Behind the clear dome of an underwater vehicle, a camera cradle tilts 50 degrees each way. This bracket holds the servo that drives it.

Take the centre of the cradle as datum, with the tilt axis running sideways through it. A flat aluminium deck lies 30 mm behind; it offers two M3 threads, 39.5 out to the side and 10.5 above and below the centre. The servo's body is 8 mm high and reaches from 4.5 ahead of the axis to 19 behind. Its ears must rest on a face 31 out, with the body pointing outward and M2 screws at 7 ahead and 21.5 behind. The camera, fully turned, sweeps to 30 out; it passes 28 out only ahead of the tilt axis and more than 12 from it. The dome's inside is a sphere of 50 mm radius, centred 10 behind the datum, and a 100 mm cylinder from there back.

The servo gives 0.2 N m at most. It is dry in there, but the vehicle gets dropped in its case. One per vehicle, 100 a year.

A flat face 31 mm out and a deck square to it ask for a simple angle. I cut it from 2 mm 304 sheet and bend it once, which at 100 a year needs no tooling.

The servo goes in from the inside through a window of 23.9 x 8.4, 0.2 mm larger all round than its body. The ears then lie on the inner face, and their M2 screws thread straight into the sheet, so there are no nuts to hold inside the dome. The arm is 15 mm wide, which leaves 3.3 above and below the window, and it ends 10 mm ahead of the axis to carry the front screw. Its inner face clears the turned camera by 1 mm. The servo's ears, 1 mm thick, and the 2 mm screw heads on them stand inside that face, to 28 out; the front ones end within 10.5 of the axis, so the camera passes ahead of them.

The foot bends outward, away from the cradle, and widens to 30 mm for the two M3 screws. Its far corner is 46.5 mm from the middle, inside the 50 of the dome.

CAD program (build123d, mm):

```python
"""Servo arm. The origin lies on the tilt axis at the arm's inner face, 31 out from the cradle's centre; x runs to the rear, z outward."""

from collections import namedtuple
from build123d import *

DECK = 222
CAMERA_X = -252
SHEET_T = 2
SHEET_R = 2
SERVO_NOSE = -4.5
SERVO_TAIL = 19
SERVO_W = 8
SERVO_SCREWS = (-7, 21.5)
ARM_L, ARM_W, FOOT_W, FOOT_L, FOOT_SCREW = -DECK - CAMERA_X, 15, 30, 13, (8.5, 10.5)
SERVO_ARM_NOSE = (10, 4)
PITCH = {2: 0.4, 2.5: 0.45, 3: 0.5, 4: 0.7, 5: 0.8, 6: 1, 8: 1.25}
TAP_DRILL = {2: 1.6, 2.5: 2.05, 3: 2.5, 4: 3.3, 5: 4.2, 6: 5, 8: 6.8, 10: 9, 16: 14.5, 20: 19}
CLEARANCE = {2: 2.4, 2.5: 2.9, 3: 3.4, 4: 4.5, 5: 5.5, 6: 6.6, 8: 8.5}
UP = Vector(0, 0, 1)
Drill = namedtuple("Drill", "at along d depth tap thread pitch sink ream", defaults=(None,) * 5)


def contour(*points):
    """A closed half section from (diameter, z) corners; a third number chamfers that corner. Gives (radius, z)."""
    out, flat = [], [Vector(p[0] / 2, p[1]) for p in points]
    for k, p in enumerate(points):
        neighbours = (flat[k - 1], flat[(k + 1) % len(flat)])
        out += [flat[k] + (n - flat[k]).normalized() * p[2] for n in neighbours] if len(p) > 2 else [flat[k]]
    return [(v.X, v.Y) for v in out]


def tapped(at, along, size, length, pitch=None):
    return Drill(Vector(at), Vector(along), TAP_DRILL[size], length + 2 * (pitch or PITCH[size]), size, length, pitch)


def plain(at, along, d, depth, sink=None, ream=None):
    return Drill(Vector(at), Vector(along), d, depth, sink=sink, ream=ream)


def block(x0, x1, y0, y1, z0, z1, mode=Mode.ADD):
    with Locations(((x0 + x1) / 2, (y0 + y1) / 2, (z0 + z1) / 2)):
        Box(abs(x1 - x0), abs(y1 - y0), abs(z1 - z0), mode=mode)


def drill(holes):
    """Drilled holes with their points; threads stand at the major diameter."""
    for h in holes:
        d, mouth = h.ream or h.d, h.sink or h.tap or h.ream or h.d
        steps = [(h.tap, h.thread), (d, h.thread)] if h.tap else [(h.sink, 0), (d, (h.sink - d) / 2)] if h.sink else []
        with BuildSketch(Plane.XZ) as section:
            with BuildLine():
                Polyline(*contour((0, -1), (mouth, -1), *steps, (d, h.depth), (0, h.depth + 0.3 * d)), close=True)
            make_face()
        place = Plane(h.at, z_dir=h.along)
        revolve(place * section.sketch, Axis(h.at, h.along), mode=Mode.SUBTRACT)


def outline(points, plane=Plane.XY):
    """A flat outline from (x, y, radius) corners."""
    with BuildSketch() as sketch:
        with BuildLine():
            Polyline(*[p[:2] for p in points], close=True)
        make_face()
        for x, y, r in (p for p in points if p[2]):
            fillet(sketch.vertices().sort_by_distance((x, y, 0))[0], r)
    face = sketch.sketch.face()
    return plane * (face if face.normal_at().Z > 0 else -face)


def angle_section(length, leg, t, r):
    """A sheet bent once: its outer corner at the origin, one leg along -x and the other along +y."""
    return [(0, 0, r + t), (0, leg, 0), (-t, leg, 0), (-t, t, r), (-length, t, 0), (-length, 0, 0)]


SERVO_WINDOW = (SERVO_NOSE - 0.2, SERVO_TAIL + 0.2, SERVO_W / 2 + 0.2)


def arm_outline(nose, r):
    return [(-nose, -ARM_W / 2, r), (ARM_L - 18, -ARM_W / 2, 0), (ARM_L - 7, -FOOT_W / 2, 0), (ARM_L, -FOOT_W / 2, 0),
            (ARM_L, FOOT_W / 2, 0), (ARM_L - 7, FOOT_W / 2, 0), (ARM_L - 18, ARM_W / 2, 0), (-nose, ARM_W / 2, r)]


FOOT_HOLES = [plain((ARM_L, s * FOOT_SCREW[1], FOOT_SCREW[0]), (-1, 0, 0), CLEARANCE[3], SHEET_T + 0.5) for s in (-1, 1)]
SERVO_ARM_HOLES = [tapped((x, 0, 0), UP, 2, SHEET_T + 0.8) for x in SERVO_SCREWS]


def camera_arm(nose, corner):
    """The tilt axis is z; the foot is bent outward at x = ARM_L."""
    extrude(outline([(x + ARM_L, z, r) for x, z, r in angle_section(ARM_L + nose, FOOT_L, SHEET_T, SHEET_R)], Plane.XZ), FOOT_W / 2, both=True)
    extrude(outline(arm_outline(nose, corner)), FOOT_L, mode=Mode.INTERSECT)
    drill(FOOT_HOLES)


with BuildPart() as part:
    camera_arm(*SERVO_ARM_NOSE)
    block(*SERVO_WINDOW[:2], -SERVO_WINDOW[2], SERVO_WINDOW[2], 0, SHEET_T, Mode.SUBTRACT)
    drill(SERVO_ARM_HOLES)

result = part.part
```
